We need the piece that joins the wrapper's kingpin to its front wheel bracket. All sizes are from the kingpin's axis and from the top edges of the bracket's two side plates.

Those plates are 6 mm thick, with outer faces 31 mm either side of the centreline, and run from 173 mm ahead to 64 mm behind the axis. The kingpin has a 38 mm collar that rests on your part; below the collar its end is 30 mm across and 16 mm long. A stop post, 20 mm across with a 12 x 7 mm spigot, stands on the centreline 120 mm ahead.

The bracket swings 35° one way and 40° the other. A fixed fork pocket starts 48 mm behind the axis and 6 mm above the side plates, and you must clear it. A bump in an emergency stop puts 2.4 kN on one wheel, 115 mm off centre. Yearly need: 300.

The wheel load tilts the kingpin with about 280 N m, and this piece has to hand that to the side plates. A flat plate is enough because the way is short: the collar's edge is only 6 mm from each side plate's inner face. I use 10 mm S235, laser-cut, welded and powder coated with the bracket.

It is 74 mm wide, so it overhangs each side plate by 6 mm, which leaves a ledge for the fillet weld. The kingpin's end passes a 30.3 mm hole and stands 6 mm out below, so it can be welded on both faces. A 12.3 mm hole locates the stop post 120 mm ahead.

At the front the plate ends level with the side plates. At the back it stops 28 mm behind the axis with 15 mm corners, so at 40° of swing it reaches about 39 mm back and clears the pocket by 9. Square corners would pass within 3 mm.

CAD program (CadQuery, mm):

```python
"""Steering crown."""

import cadquery as cq

CHEEK_X = (-173, 64)
CROWN_T = 10
CROWN_W = 74
CROWN_TAIL, CROWN_TAIL_R = 28, 15  # it ends ahead of the fork pocket
KING_BEARING = (30, 62, 16)
STOP_R = 120
CUT_PLAY = 0.3

result = (
    cq.Workplane("XY")
    .moveTo((CHEEK_X[0] + CROWN_TAIL) / 2, 0)
    .rect(CROWN_TAIL - CHEEK_X[0], CROWN_W)
    .moveTo(0, 0)
    .circle((KING_BEARING[0] + CUT_PLAY) / 2)
    .moveTo(-STOP_R, 0)
    .circle((12 + CUT_PLAY) / 2)
    .extrude(CROWN_T)
    .edges("|Z and <X")
    .fillet(5)
    .edges("|Z and >X")
    .fillet(CROWN_TAIL_R)
)
```
